The shaft of an upright servo motor must drive a gearbox wheel directly. With heights from the motor's seat on the gearbox, upward positive, it meets these parts: a wheel of 153 teeth, module 2, 18 mm wide, centred at −100 mm and 175 mm off the shaft's axis; two seals for 50 mm between −27 and −7; a 50 × 80 × 16 mm bearing from −4 to 12; a magnet rotor of 50 mm bore from 32 to 114; a brake hub of 25 mm bore with an 8 mm key from 168 to 188; a 20 × 47 × 14 mm bearing from 197; and a resolver rotor of 17 mm bore from 216 to 232, held by an end screw. Seals and lower bearing go on from the gear end. Torque peaks at 55 N m, the brake holds 36 N m, and speed reaches 2700 rpm. 200 a year.

The centre distance leaves 22 teeth for the pinion. Its tips measure 48 mm, so seals and bearing of 50 mm bore pass over it, and I can cut the teeth in the shaft itself. That saves a joint at the most loaded end.

At peak the teeth push with 55 / 0.022 / cos 20° = 2660 N, 104 mm from the lower bearing. There the 50 mm section sees 277 N m, or 23 MPa. Outside the teeth, the highest stress lies above the rotor: the upper bearing, 200 mm from the lower, holds 2660 × 104 / 200 = 1383 N, and 88 mm below it, where the shaft steps down to 32 mm, that makes 122 N m, or 38 MPa. Even trebled by the notch of the step, 42CrMo4 bears it. The pinion is 22 mm wide and overlaps the wheel by 2 mm at each side. Behind it a 38 mm neck, below the tooth roots, gives the hob room to run out.

A 58 mm collar from 12 to 32 mm parts bearing and rotor and locates both. Above the rotor the shaft only steps down, to 32, 25, 20 and 17 mm, so each part goes on from the top over smaller seats.

It is turned from 42CrMo4. Pinion and seal track are induction-hardened, which leaves the rest true, and the seats are ground.

The part in FreeCAD (millimetres):

```python
"""Motor shaft."""

import math
import FreeCAD as App
import Part
from FreeCAD import Vector

PITCH = {3: 0.5, 4: 0.7, 5: 0.8, 6: 1, 8: 1.25, 10: 1.5, 12: 1.75, 14: 2, 16: 2}
TAP_DRILL = {3: 2.5, 4: 3.3, 5: 4.2, 6: 5, 8: 6.8, 10: 8.5, 12: 10.2, 14: 12, 16: 14}
DRILL_POINT = 118
LEAD_IN = 0.8
BEARING_TIGHT = 0.01
MODULE, BACKLASH = 2, 0.08
PINION_TEETH = 22
FLANGE_HUB_Z = -27
STACK_Z = (32, 114)
ROTOR_BORE = 50
ROTOR_TIGHT, HUB_TIGHT = 0.06, 0.04  # rotor and brake hub are shrunk on
BRAKE_Z = 197
FRONT_BEARING = (50, 80, 16)
REAR_BEARING = (20, 47, 14)
FRONT_BEARING_Z = -4
BRAKE_BORE = 25
BRAKE_HUB = (42, 20)
BRAKE_FLANGE = 9
KEY, KEY_DEEP = (8, 7, 20), 4  # DIN 6885 A
KEYWAY_W = KEY[0] - 0.03  # P9
RESOLVER_BORE = 17
RESOLVER_Z = 216
RESOLVER_L = 16
PINION_Z, PINION_NECK_D, SHANK_D, SHAFT_COLLAR_D, SHAFT_STEP_D = (-111, -89), 38, 46, 58, 32
HUB_Z = BRAKE_Z - BRAKE_FLANGE - BRAKE_HUB[1]
SHAFT_TOP = RESOLVER_Z + RESOLVER_L - 0.5


def polar(r, angle):
    return Vector(r * math.cos(math.radians(angle)), r * math.sin(math.radians(angle)), 0)


def tan(angle):
    return math.tan(math.radians(angle))


def revolved(*points):
    """A round piece about Z; points are (r, z), or (r, z, chamfer)."""
    corners = [Vector(0, p[0], p[1]) for p in points]
    outline = []
    for i, p in enumerate(points):
        corner = corners[i]
        if len(p) == 3:
            for neighbour in (corners[i - 1], corners[(i + 1) % len(corners)]):
                direction = (neighbour - corner).normalize()
                outline.append(corner + direction * p[2])
        else:
            outline.append(corner)
    face = Part.Face(Part.makePolygon(outline + [outline[0]]))
    return face.revolve(Vector(0, 0, 0), Vector(0, 0, 1), 360)


def drilled_depth(size, thread):
    return thread + 3 * PITCH[size]


def tapped_hole(size, thread):
    """Below z = 0, with a lead-in and the drill's point."""
    r, drill_r, depth = size / 2, TAP_DRILL[size] / 2, drilled_depth(size, thread)
    return revolved((0, 0), (r + 0.5, 0), (r, -0.5), (r, -thread), (drill_r, -thread),
                    (drill_r, -depth), (0, -depth - drill_r / tan(DRILL_POINT / 2)))


def gear_outline(teeth):
    """Involute teeth of 20 degrees, one of them on +x."""
    pitch_r = MODULE * teeth / 2
    base_r, root_r, tip_r = pitch_r * math.cos(math.radians(20)), pitch_r - 1.25 * MODULE, pitch_r + MODULE

    def half_tooth(r):
        pressure = math.acos(min(base_r / r, 1))
        return math.degrees((math.pi * MODULE / 2 - BACKLASH) / (2 * pitch_r) + tan(20) - math.radians(20) - math.tan(pressure) + pressure)

    flank = [base_r + (tip_r - base_r) * k / 4 for k in range(5)]
    step = 360 / teeth
    edges = []
    for k in range(teeth):
        middle = step * k
        rising = [polar(r, middle - half_tooth(r)) for r in flank]
        falling = [polar(r, middle + half_tooth(r)) for r in reversed(flank)]
        root_start = polar(root_r, middle - half_tooth(root_r))
        root_end = polar(root_r, middle + half_tooth(root_r))
        next_root = polar(root_r, middle + step - half_tooth(root_r))
        edges += [
            Part.LineSegment(root_start, rising[0]).toShape(),
            Part.Arc(*rising[:3]).toShape(),
            Part.Arc(*rising[2:]).toShape(),
            Part.Arc(rising[-1], polar(tip_r, middle), falling[0]).toShape(),
            Part.Arc(*falling[:3]).toShape(),
            Part.Arc(*falling[2:]).toShape(),
            Part.LineSegment(falling[-1], root_end).toShape(),
            Part.Arc(root_end, polar(root_r, middle + step / 2), next_root).toShape(),
        ]
    return Part.Face(Part.Wire(edges))


def tip_d(teeth):
    return MODULE * (teeth + 2)


def tooth_gaps(teeth, low, high):
    gear = gear_outline(teeth).extrude(Vector(0, 0, high - low))
    gear.translate(Vector(0, 0, low))
    return Part.makeCylinder(tip_d(teeth) / 2 + 1, high - low, Vector(0, 0, low)).cut(gear)


SHAFT_SEATS = (FRONT_BEARING[0] + BEARING_TIGHT, ROTOR_BORE + ROTOR_TIGHT, BRAKE_BORE + HUB_TIGHT, REAR_BEARING[0] + BEARING_TIGHT, RESOLVER_BORE)


def shaft_profile():
    """Outside of the motor shaft, from the pinion up."""
    seat_r, rotor_r, hub_r, rear_r, end_r = (d / 2 for d in SHAFT_SEATS)
    collar_z, pinion_r = FRONT_BEARING_Z + FRONT_BEARING[2], tip_d(PINION_TEETH) / 2
    return [(0, PINION_Z[0]), (pinion_r, PINION_Z[0], 1), (pinion_r, PINION_Z[1]), (PINION_NECK_D / 2, PINION_Z[1]), (PINION_NECK_D / 2, PINION_Z[1] + 16), (SHANK_D / 2, PINION_Z[1] + 32), (SHANK_D / 2, FLANGE_HUB_Z - 8),
            (seat_r, FLANGE_HUB_Z - 2), (seat_r, collar_z), (SHAFT_COLLAR_D / 2, collar_z, 0.5), (SHAFT_COLLAR_D / 2, STACK_Z[0], 0.5), (rotor_r, STACK_Z[0]), (rotor_r, STACK_Z[1] + 2, LEAD_IN), (SHAFT_STEP_D / 2, STACK_Z[1] + 2),
            (SHAFT_STEP_D / 2, HUB_Z, 0.5), (hub_r, HUB_Z), (hub_r, BRAKE_Z, 0.5), (rear_r, BRAKE_Z), (rear_r, RESOLVER_Z, 0.5), (end_r, RESOLVER_Z), (end_r, SHAFT_TOP, 0.5), (0, SHAFT_TOP)]


KEY_SEAT = Vector(BRAKE_BORE / 2 - KEY_DEEP, 0, HUB_Z + 2 + KEY[2] / 2)


def keyway():
    """Round-ended slot, cut outwards from the key seat."""
    r, end = KEYWAY_W / 2, KEY[2] / 2
    straight = end - r
    a, b = KEY_SEAT + Vector(0, -r, -straight), KEY_SEAT + Vector(0, -r, straight)
    c, d = KEY_SEAT + Vector(0, r, straight), KEY_SEAT + Vector(0, r, -straight)
    slot = Part.Wire([
        Part.LineSegment(a, b).toShape(),
        Part.Arc(b, KEY_SEAT + Vector(0, 0, end), c).toShape(),
        Part.LineSegment(c, d).toShape(),
        Part.Arc(d, KEY_SEAT + Vector(0, 0, -end), a).toShape(),
    ])
    return Part.Face(slot).extrude(Vector(KEY[1], 0, 0))


shaft = revolved(*shaft_profile())
shaft = shaft.cut(tooth_gaps(PINION_TEETH, *PINION_Z))
shaft = shaft.cut(keyway())
shaft = shaft.cut(tapped_hole(6, 13).translated(Vector(0, 0, SHAFT_TOP)))

result = shaft
Part.show(result)
```
